Inside a robot's forearm, the innermost of three nested shafts links a servomotor to a pinion in the wrist. The motor's shaft end is the datum; the pinion's shaft end faces it 996 mm away. At each end a splined sleeve, 24 mm outside, bridges the joint and grips 21.5 mm of our shaft. Its teeth are involute: module 1, 15 teeth, 25° pressure angle. The surrounding tube has a 26 mm bore. Two ball bearings of 17 mm bore steady the shaft in it, at 450 to 455 and 925 to 930 mm, and they have to be slid on from the ends. Retaining compound then fixes them on the shaft, and the sleeves too. Torque is 8 N m, 20 at peak, and speed up to 4,000 rpm. A reducer of 81 to 1 follows, so a little twist is harmless. 300 a year.

The bearings fix the size: a solid 17 mm bar of C45, ground centreless to 16.95 mm along its whole length. The spline tips are ground too, so the bearings slide over them.

The bar is 995 mm long and leaves 0.5 mm at each end. Between the bearings 470 mm runs free, and would whirl only at about 9,300 rpm. Without them the whole length would whirl near 2,100, well inside the speed range.

Each end has 15 teeth over 21.5 mm, then a neck 12.4 mm across and 12 mm long in which the hob runs out. The neck is the weakest section: 20 N m shears it to 53 MPa, which untreated C45 bears easily. At that torque the bar twists by about 1.8°, or 0.02° after the reducer.

The model, in CadQuery:

```python
"""A6 drive tube, a solid bar along z. The motor's shaft end, from which the brief measures, lies at z = -155."""

import math
import cadquery as cq

TEETH, PLAY = 15, 0.04
SPLINE_ANGLE, SPLINE_LEAD, HOB_RUN = 25, 1.5, 12
D, START, END = 17, -154.5, 840.5  # outside, rear and front end
BAR_PLAY = 0.05
COUPLING_GRIP = 21.5


def polar(r, angle):
    return r * math.cos(math.radians(angle)), r * math.sin(math.radians(angle))


def spline_blank(tip, length):
    """A shaft's profile from its tip: lead-in, blank, and the neck in which the hob runs out."""
    r, way = TEETH / 2 + 1, math.copysign(1, length)
    root, far = r - 2.3, tip + length + way * HOB_RUN
    return [(r - SPLINE_LEAD, tip), (r, tip + way * SPLINE_LEAD), (r, tip + length), (root, tip + length), (root, far), (r, far)]


def involute(a):
    return math.tan(a) - a


def spline_section():
    """A splined shaft's section; one tooth lies on x."""
    pressure = math.radians(SPLINE_ANGLE)
    r, thick = TEETH / 2, math.pi / 2 - PLAY

    def half(t):
        return math.degrees(thick / TEETH + involute(pressure) - involute(math.acos(min(1, r * math.cos(pressure) / (r + t)))))

    flank = [(r + t, half(t)) for t in (-1.25, -0.7, 0.2, 1.15)]
    return [polar(radius, 360 * k / TEETH + side * a) for k in range(TEETH) for side in (-1, 1) for radius, a in flank[::-side]]


def spline_gaps(z0, z1):
    """The gaps between a spline's teeth."""
    return (
        cq.Workplane("XY", origin=(0, 0, z0))
        .circle(TEETH / 2 + 3)
        .polyline(spline_section())
        .close()
        .extrude(z1 - z0)
    )


def make_a6_tube():
    """A6 is a bar, splined at both ends."""
    profile = [(0, START), *spline_blank(START, COUPLING_GRIP), *spline_blank(END, -COUPLING_GRIP)[::-1], (0, END)]
    ground = cq.Workplane("XY", origin=(0, 0, START)).circle((D - BAR_PLAY) / 2).extrude(END - START)
    return (
        cq.Workplane("XZ")
        .polyline(profile)
        .close()
        .revolve(360, (0, 0, 0), (0, 1, 0))
        .intersect(ground)
        .cut(spline_gaps(START, START + COUPLING_GRIP))
        .cut(spline_gaps(END - COUPLING_GRIP, END))
    )


result = make_a6_tube()
```
